Two equal links, one above the other, let a wafer retainer swing inside a pod: 6.8 mm toward the wafers as they rise from 60 to 10 degrees below level. I need the link, 16,000 a year.

Measure from the middle of its fixed axis, x along that axis. At the wall end, a frame has two legs with inner faces at x = ±52.5. Each has a slot for a pivot, 3.2 mm wide, in a web 2.5 thick. Room ends at x = ±62. At the free end, the retainer has two clips, 5 wide, centred at x = ±10, for a 4 mm rod with 0.2 play. Their jaws are 6.5 high over all and reach 3 beyond the rod's centre, toward the fixed axis. The retainer may not wander sideways.

Wafers can push on the retainer with 13 N, shared by both links. The retainer returns by its own weight, so the joints must turn freely, and without grease. The pod is dried at 60 °C.

The swing fixes the length: 6.8 / (cos 10° − cos 60°) = 14 mm between the axes.

Both axes and the web between them are one moulding in conductive PEEK, which turns dry in its slots and clips. One wide piece also makes both sides of the retainer swing together, which two separate arms would not.

The long rod is 4 mm thick and 104.6 between its shoulders, 0.2 a side inside the frame. Pivots of 3 mm go on to x = ±58, right through the frame's webs. The short rod is 4 mm, with collars that leave each clip 0.2 sideways.

The web is 2.5 thick and tapers toward the pivots. In the middle it is cut back to 7 mm from the short rod's axis. The jaws' corners swing on a 4.4 radius, so they clear it by 2.6 at every angle.

Each end carries 13 / 4 = 3.3 N. That bends the middle by 3.3 x 44 = 145 N mm, and even the 7 mm deep web alone would see only 7 MPa.

The model, in FreeCAD:

```python
"""Pivot link. The long rod lies on the x axis, the short one at -y."""

import FreeCAD as App
import Part
from FreeCAD import Vector

WALL = 2.5
ROD_D = 4
ROD_PLAY = 0.2
LINK_L = 14
PIVOT_D = 3
FRAME_X = 52.5
FRAME_W = 5.5
CLIP_X = 10
CLIP_W = 5


def mirrored(half):
    """A symmetric outline from its right half."""
    return [*half, *((-x, y) for x, y in reversed(half) if x)]


def face(points, z=0):
    """A flat face at height z, bounded by the points."""
    corners = [Vector(x, y, z) for x, y in points]
    return Part.Face(Part.makePolygon(corners + corners[:1]))


shoulder, fork = FRAME_X - ROD_PLAY, CLIP_X + CLIP_W / 2 + ROD_PLAY
plate = face(
    mirrored([(fork, -LINK_L / 2), (fork, -LINK_L), (fork + 6, -LINK_L), (shoulder, -4), (shoulder, 0)]),
    -WALL / 2,
).extrude(Vector(0, 0, WALL))

# Long rod with a pivot at each end
pivot_end = FRAME_X + FRAME_W
long_rod = face(mirrored([
    (pivot_end, 0),
    (pivot_end, -PIVOT_D / 2),
    (shoulder, -PIVOT_D / 2),
    (shoulder, -ROD_D / 2),
])).revolve(Vector(0, 0, 0), Vector(1, 0, 0), 360)

# Collars keep the retainer's clips from sliding along the rod
rod_y = -LINK_L + ROD_D / 2
short_rod = face(mirrored([
    (fork + 6, -LINK_L),
    (fork + 6, rod_y),
    (fork + 1.8, rod_y),
    (fork + 1.8, rod_y + 1),
    (fork, rod_y + 1),
    (fork, rod_y),
])).revolve(Vector(0, -LINK_L, 0), Vector(1, 0, 0), 360)

result = plate.multiFuse([long_rod, short_rod]).removeSplitter()
Part.show(result)
```
